Two sprung wheel arms under a hospital robot swing on one common axle, which runs across the chassis. Design that axle.

- Four welded lugs carry it, each 5 mm thick, reamed in line to 16.03 mm. Their middles lie 80 and 165 mm to either side of the robot's centreline.
- Each arm has two polymer bushes of 16.08 mm bore, 6 mm long, centred about 86 and 159 mm from the centreline.
- Each bush presses on the axle with up to 950 N, and swings 5° each way.
- The axle goes in from one side with both arms in place, must not wander out, and comes out again for repair.
- Floors below are mopped with disinfectant.
- One per robot, 300 a year.

The bushes sit close beside the lugs, so the bending is small: 950 N acting 6 mm from a support gives under 6 Nm, or about 14 MPa in a 16 mm bar. Strength doesn't choose the steel; wet floors and a smooth running surface do. Bright 303 bar, the first choice, cuts easily, but the sulphur that makes it do so also lets it pit where chlorine disinfectant splashes up and dries, above all in the narrow gaps at lugs and bushes. The steel must be changed to bright 316 bar, 16 mm h9, before the axle is made. It resists such splashes far better and cuts more slowly, which matters little here, and its drawn surface runs in the bushes as it is. The lathe only cuts it off and works its ends.

It has no head, so it can go in and come out at either side. Two grooves of 12 mm root diameter take snap-on retaining washers, DIN 6799, just outside the outer lugs. The grooves start 168 mm from the middle, which leaves 0.5 mm of play at each end. They lie beyond the last supports, so they see no bending. The length of 346 mm leaves a land outside each groove, and 1 mm chamfers lead the bar through four lugs and four bushes.

The model, in OpenSCAD:

```openscad
// Cross shaft.

$fn = 96;

pivot_d = 16;
clip_y = 168;
clip_t = 1.3;
clip_groove = 12;
cross_shaft_l = 346;
chamfer_l = 1;

// Half of the shaft's profile, as (radius, z), with a DIN 6799 groove
module half_profile() {
    r = pivot_d / 2;
    end = cross_shaft_l / 2;
    far = clip_y + clip_t + 0.05;

    polygon([
        [0, 0],
        [r, 0],
        [r, clip_y],
        [clip_groove / 2, clip_y],
        [clip_groove / 2, far],
        [r, far],
        [r, end - chamfer_l],
        [r - chamfer_l, end],
        [0, end]
    ]);
}

rotate_extrude()
    union() {
        half_profile();
        mirror([0, 1]) half_profile();
    }
```
